- The small gear of an idler in a robot's reduction drive. Each drive has two, both alike: 60 a year.
- Datum: the shoulder of a fixed steel pin. The pin's journal is 3 diameter, and its shoulder is 4, with a 0.15 chamfer. A clip sits 10.2 from the shoulder.
- An acetal wheel is fixed to this gear and drives it. Its bore is 4.95, and it lies between 0.5 and 4.5 from the datum.
- The gear drives the next wheel, whose teeth lie 6.5 to 9.5 out: 48 teeth at 15 mm centres on one idler, 52 at 16 mm on the other. Module 0.5, 20°, profile shift -0.3.
- Up to 0.03 N m when stalled; up to about 1,560 rpm. Greased, open to classroom dust.

Centre distances of 15 and 16 mm both give 12 teeth, so one piece serves both idlers. A profile shift of +0.3 is just enough to avoid undercut at 12 teeth and pairs with the wheels' -0.3.

It is brass, turned, knurled and hobbed, and runs straight on the steel pin with grease. The 3.05 mm bore leaves 0.05 mm of clearance and needs no separate bush.

The teeth are 5.5 mm long, so they cover the next wheel's 3 mm face with room on both sides. Behind them a hub 5 mm across and 4.3 long takes the acetal wheel as a press fit. A plain hub would hold by friction alone, and acetal creeps, so the hub has a straight knurl of 0.5 mm pitch, 5 mm over its crests, which bites into the wheel's bore. The model draws it plain, at its crests. The knurl is rolled before the piece is bored, so that it can't squeeze the bore. A chamfer at its end starts the wheel straight. The hub stands 0.3 mm past the wheel. Brass and not acetal meets the pin's shoulder, because the wheel's 4.95 mm bore is wider than the shoulder. The shoulder is flat only to 3.7 mm, so the bore's lead-in is just 0.1 mm: it opens to 3.25 mm, and they meet on a ring about 0.2 mm wide. A lead-in of 0.3 mm, like the hub's chamfer, would open to 3.65 mm and leave a ring just 0.025 mm wide.

Overall it is 9.8 mm long, which leaves 0.4 mm of end float under the clip. About 1 mm of brass remains round the bore below the teeth, and about 0.7 mm under the knurl's grooves, which are 0.25 mm deep.

The model, in CadQuery:

```python
"""Cluster pinion. z = 0 is the outer end of its teeth; the hub's end, at z = 9.8, faces the pin's shoulder."""

import math
import cadquery as cq

MODULE, SHIFT, BACKLASH, PRESSURE_ANGLE = 0.5, 0.3, 0.05, 20
PINION_TEETH = 12
PINION_FACE, PINION_HUB_D, PINION_HUB_L, PINION_BORE = 5.5, 5, 4.3, 3.05
LEAD_IN, BORE_LEAD_IN = 0.3, 0.1  # the bore's is small, to leave a face for the pin's shoulder


def polar(radius, degrees):
    return radius * math.cos(math.radians(degrees)), radius * math.sin(math.radians(degrees))


def tip_diameter(teeth, shift):
    return MODULE * (teeth + 2 + 2 * shift)


def gear_outline(teeth, shift):
    """Involute teeth, the first on +x."""
    pressure = math.radians(PRESSURE_ANGLE)
    tip, base = tip_diameter(teeth, shift) / 2, MODULE * teeth / 2 * math.cos(pressure)
    root = tip - 2.25 * MODULE

    def half_tooth(radius):
        angle = math.acos(min(base / radius, 1))
        at_pitch = (math.pi / 2 + 2 * shift * math.tan(pressure) - BACKLASH / MODULE) / teeth
        return math.degrees(at_pitch + math.tan(pressure) - pressure - math.tan(angle) + angle)

    radii = (root, (root + tip) / 2, tip)
    pitch = 360 / teeth
    outline = cq.Workplane("XY").moveTo(*polar(root, -half_tooth(root)))
    for k in range(teeth):
        middle = k * pitch
        rising, falling = ([polar(r, middle + way * half_tooth(r)) for r in radii] for way in (-1, 1))
        outline = (
            outline.threePointArc(rising[1], rising[2])
            .threePointArc(polar(tip, middle), falling[2])
            .threePointArc(falling[1], falling[0])
            .threePointArc(polar(root, middle + pitch / 2), polar(root, middle + pitch - half_tooth(root)))
        )
    return outline.close()


# the hub has a straight knurl, drawn plain at its crests
hub = (
    cq.Workplane("XY")
    .circle(PINION_HUB_D / 2)
    .extrude(PINION_FACE + PINION_HUB_L)
    .faces(">Z")
    .edges()
    .chamfer(LEAD_IN)
)

pinion = (
    hub.union(gear_outline(PINION_TEETH, SHIFT).extrude(PINION_FACE))
    .cut(cq.Workplane("XY").circle(PINION_BORE / 2).extrude(PINION_FACE + PINION_HUB_L))
    .faces(">Z")
    .edges(cq.selectors.RadiusNthSelector(0))
    .chamfer(BORE_LEAD_IN)
)

result = pinion
```
